Contact for one end of a battery cell in a small hand control, at 3 V.

- It mounts on the free edge of a plastic shelf, 2.0 mm thick at that edge, and must stay there without a screw or glue.
- The cell's axis runs square to the shelf, 14.2 mm in from the edge.
- The shelf's middle is 56.2 mm from that of an opposite shelf, which has a like contact. Cells measure 48.6 to 50.5 mm; the shortest must still be pressed with at least 1 N.
- Plastic stops stand either side of the cell's axis, 14.3 mm apart. They limit the contact's width.
- Cells slide in sideways, from the edge of the shelf inward, and must not catch.
- A stranded wire, 1.1 mm over its insulation, is soldered on outside the bay.
- Current: up to about 3 A for seconds, if two motors stall.
- Dry indoor use, many cell changes. 60,000 a year.

Spring, clip and solder tag can be one strip, so the terminal is stamped and bent from 0.25 mm phosphor bronze, which springs, conducts and solders. Nickel plating keeps the contact clean. At 12 mm wide it passes between the stops with about 1 mm to spare on each side.

The strip folds over the shelf's edge into a clip with a 1.8 mm gap. On a 2.0 mm shelf it has to open by 0.2 mm, and that grip holds it. The outer leg has a 1.5 mm hole for the wire. The hole lies over the shelf, whose plastic a soldering iron would melt, so the wire is soldered on before the clip is pushed on, with the joint flush on the shelf's side.

The inner leg is a leaf that rises 1.8 mm at 8 degrees when a 50.3 mm cell sits on it. Free, it rises about 3.5 mm at 15.7 degrees, which is still gentle enough for a cell sliding in to ride up it. Its knuckle lies on the cell's axis, and the end turns away beyond. The leaf is bent further than it sits: two free leaves stand 46.8 mm apart, so the shortest cell pushes each back 0.9 mm. With about 13.5 mm of free length the leaf gives 2.1 N/mm, so it presses with about 2 N.

CAD program (build123d, mm):

```python
"""Cell terminal, drawn as a 50.3 mm cell presses it.

To make it, bend the leaf 15.7 degrees away from the shelf, not the 8 drawn here; the knuckle's bend stays as drawn.
x = 0 is the free end of the outer leg. The shelf's edge lies at x = 4.5, the cell's axis at x = -9.7, and the cell on the +z side.
"""

import math
from build123d import *

DRAFT = 0.6
LEAN = math.tan(math.radians(DRAFT))
CELL_Y = 20.2
SHELF_EDGE = 6
STRIP_T, STRIP_BEND, CLIP_GAP, LEAF_RISE = 0.25, 0.75, 1.8, 1.8
LEAF_W = 12
CLIP_LEG = 4.5
TAG_HOLE_D = 1.5
TAG_HOLE_AT = 1.7


def upright(y):
    """The x-z plane at y; its normal points to -y."""
    return Plane.XZ.offset(-y)


def polar(r, degrees):
    return r * math.cos(math.radians(degrees)), r * math.sin(math.radians(degrees))


def outline(points, inset=0):
    """A polygon; a third number at a corner rounds it."""
    with BuildSketch() as sketch:
        Polygon(*[p[:2] for p in points], align=None)
        for x, y, radius in (p for p in points if len(p) == 3):
            fillet(sketch.vertices().sort_by_distance((x, y, 0))[0], radius)
        if inset:
            offset(amount=-inset, kind=Kind.INTERSECTION)
    return sketch.sketch


def prism(plane, shape, height, draft=0, mode=Mode.ADD):
    """Extrudes a sketch or an outline from a plane; with draft it narrows away from that plane."""
    face = (shape if isinstance(shape, Sketch) else outline(shape)).face()
    face = plane * (face if face.normal_at().Z * height > 0 else -face)
    if not draft:
        return extrude(face, abs(height), mode=mode)
    near = face.outer_wire()
    far = near.offset_2d(-abs(height) * math.tan(math.radians(draft)), kind=Kind.INTERSECTION)
    return add(Solid.make_loft([near, far.moved(Pos(face.normal_at() * abs(height)))], ruled=True), mode=mode)


def turned(profile, plane=Plane.XY, at=(0, 0), mode=Mode.ADD):
    """Revolves an (r, z) profile about the normal of a plane."""
    origin = plane.from_local_coords(at)
    section = Plane(origin, x_dir=plane.x_dir, z_dir=-plane.y_dir) * outline(profile).face()
    return revolve(section, Axis(origin, plane.z_dir), mode=mode)


def bore(plane, at, d, depth, lead_in=0, straight=False):
    """A hole from a plane, with a chamfer at its mouth; a deep one narrows, so that its core pin draws."""
    mouth = [(d / 2 + lead_in, 0), (d / 2, math.copysign(lead_in, depth))] if lead_in else [(d / 2, 0)]
    end = d / 2 - (0 if straight or abs(depth) <= 3 else abs(depth) * LEAN * 1.15)
    return turned([(0, 0), *mouth, (end, depth), (0, depth)], plane, at, Mode.SUBTRACT)


def strip_section(start, path, thickness, radius):
    """The edge of a bent strip. Its underside leaves start along x; path lists (flat length, bend angle), positive upward."""
    point, heading, under, over = Vector(start), 0, [], []
    for length, angle in path:
        along, up = Vector(polar(1, heading)), Vector(polar(1, heading + 90))
        under.append((point, point + along * length))
        over.append((point + up * thickness, point + along * length + up * thickness))
        point += along * length
        if angle:
            centre = point + up * (radius + thickness if angle > 0 else -radius)
            for edges, begin in ((under, point), (over, point + up * thickness)):
                edges.append(tuple(centre + (begin - centre).rotate(Axis.Z, angle * k / 2) for k in range(3)))
            point, heading = under[-1][-1], heading + angle
    with BuildSketch() as section:
        with BuildLine():
            for points in (*under, *over, (under[0][0], over[0][0]), (under[-1][-1], over[-1][-1])):
                Line(*points) if len(points) == 2 else ThreePointArc(*points)
        make_face()
    return section.sketch


def joggle(rise, angle, thickness):
    """A strip that rises by a bend and a counter-bend: the flat between them, and the length that all three take."""
    sin, cos, radii = math.sin(math.radians(angle)), math.cos(math.radians(angle)), 2 * STRIP_BEND + thickness
    flat = (rise - radii * (1 - cos)) / sin
    return flat, flat * cos + radii * sin


def terminal_path():
    """Flats and bends of a cell terminal: outer leg, the clip over its shelf, the long rise to a knuckle on the cell's axis, and the lead-out."""
    angle = 8
    slope, run = joggle(LEAF_RISE, angle, STRIP_T)
    return [(CLIP_LEG, 90), (CLIP_GAP - 2 * STRIP_BEND, 90), (CELL_Y - SHELF_EDGE - run, -angle), (slope, 4 * angle), (1.4, 0)]


half_width = LEAF_W / 2

with BuildPart() as strip:
    prism(upright(half_width), strip_section((0, 0), terminal_path(), STRIP_T, STRIP_BEND), 2 * half_width)
    bore(Plane.XY, (TAG_HOLE_AT, 0), TAG_HOLE_D, STRIP_T)

result = strip.part
```
